Two aluminium rails lie on the deck of a mobile robot, and their sawn ends are in reach of visitors' shoes and fingers. We need something to close them: 240 a year, four on each robot.

The rail is 40 mm wide and 20 high. Measured from the middle of its underside, it has two closed hollows, each from 11 to 17 mm out to the side and from 3 to 17 mm up. Between them is a T-slot, open at the top: 8.2 mm wide at the mouth, 16 inside, with its floor 8 mm up. The slot's nuts must not be able to slide out at the end.

There is no load but a kick. It is used indoors, and shouldn't stand out past the rail's sides. Once fitted, it stays on.

A flat face of 40 x 20 mm covers the section, slot included, and so keeps the nuts in. It is 4 mm thick, to take a kick, and its four corners are rounded to 1.5 mm for fingers.

Two plugs reach 8 mm into the closed hollows. Each is 5.7 x 13.7 mm, which leaves 0.15 mm all round for glue. Two plugs set apart also stop the cap from turning or sitting crooked while the glue cures. The T-slot gets no plug, so the nuts can use its full length.

The cap is printed in PA12 powder. At 240 a year many fit into one build with other parts, no mould is needed, and plugs and face come out in one piece. It is then filled, sanded and painted dark.

CAD program (build123d, mm):

```python
"""Rail cap."""

import math
from build123d import *

BOTH = (1, -1)
RAIL_W = 40
RAIL_H = 20
SLOT_LIP = 3


def spot(axis, level, u, v):
    """The point at a level along an axis; u and v lie on the other two, in the order x, y, z."""
    return Vector({"x": (level, u, v), "y": (u, level, v), "z": (u, v, level)}[axis])


def outline(points, radius=0):
    """A closed wire through (point, corner radius or None)."""
    corners = []
    for k, (here, r) in enumerate(points):
        r = radius if r is None else r
        back, on = ((points[i % len(points)][0] - here).normalized() for i in (k - 1, k + 1))
        half = math.radians(back.get_angle(on)) / 2
        leg = r / math.tan(half)
        corners.append([here + back * leg, here + (back + on).normalized() * (r / math.sin(half) - r), here + on * leg] if leg > 1e-3 else [here])
    edges = []
    for this, following in zip(corners, corners[1:] + corners[:1]):
        if len(this) == 3:
            edges.append(Edge.make_three_point_arc(*this))
        if (following[0] - this[-1]).length > 1e-6:
            edges.append(Edge.make_line(this[-1], following[0]))
    return Wire(edges)


def prism(axis, corners, span, radius=0):
    """A polygon of (u, v) or (u, v, corner radius), extruded along an axis."""
    wire = outline([(spot(axis, span[0], *c[:2]), c[2] if len(c) > 2 else None) for c in corners], radius)
    return Solid.extrude(Face(wire), spot(axis, span[1] - span[0], 0, 0))


def oblong(us, vs):
    return [(us[0], vs[0]), (us[1], vs[0]), (us[1], vs[1]), (us[0], vs[1])]


def pad(axis, us, vs, span, radius=0):
    return prism(axis, oblong(us, vs), span, radius)


def both_ways(half):
    return (-half, half)


def sided(side, span):
    return tuple(side * v for v in span)


with BuildPart() as cap:
    add(pad("z", both_ways(RAIL_W / 2), (0, RAIL_H), (0, 4), 1.5))
    add([pad("z", sided(s, (11.15, RAIL_W / 2 - 3.15)), (3.15, RAIL_H - SLOT_LIP - 0.15), (-8, 0), 1) for s in BOTH])

result = cap.part
```
